Background: a dispensing machine stands on a welded steel frame. Five identical cross members join its left and right side rails. The front upper one carries the front end of the machine bed.

Requirements:
- Fits between the side rails' inner faces, 860 mm apart; each rail is 50 mm high, with edges rounded at 5 mm. Both ends are welded on all round.
- Takes welded pads on its top face, each 60 mm along the member and 36 mm across. The front one has two, at 50 mm either side of the middle.
- A moving load of 450 N, shared by those two pads, may lower them by 0.25 mm at most.
- Is powder coated and stoved with the finished frame.
- 1,000 a year.

Stiffness decides this part. I take 50 × 50 × 2.5 square tube in S235, which has I of about 0.17×10⁶ mm⁴. With 225 N on each pad, 380 mm from the ends, the sag is F·a(3L² − 4a²)/24EI = 0.16 mm even if the welds are counted as hinges. Stress is low, so ordinary mild steel will do, and it welds easily.

The 50 mm height matches the rail's face. The corners have a 5 mm radius, which leaves a flat of 40 mm on top, enough for a 36 mm pad and its welds.

The piece is sawn square to 860 mm. Welding closes both ends, so the air inside would swell in the stoving oven. A 6.6 mm hole at mid-length, in one wall only, vents it.

The model, in FreeCAD:

```python
"""Cross tube."""

import FreeCAD as App
import Part
from FreeCAD import Vector

REAR = Vector(0, 1, 0)
TUBE, TUBE_WALL, FRAME_X = 50, 2.5, 455


def rounded(width, height, r, length):
    """Bar along z, about its middle, with its long edges rounded."""
    bar = Part.makeBox(width, height, length, Vector(-width / 2, -height / 2, -length / 2))
    edges = [e for e in bar.Edges if abs(e.CenterOfMass.z) < 1e-6]
    return bar.makeFillet(r, edges)


def box_tube(width, height, wall, length):
    """Rectangular tube along z, about its middle."""
    outside = rounded(width, height, 2 * wall, length)
    inside = rounded(width - 2 * wall, height - 2 * wall, wall, length)
    return outside.cut(inside)


length = 2 * FRAME_X - TUBE

tube = box_tube(TUBE, TUBE, TUBE_WALL, length)
tube = tube.cut(Part.makeCylinder(6.6 / 2, TUBE_WALL, REAR * (TUBE / 2), REAR * -1))  # vent

result = tube
Part.show(result)
```
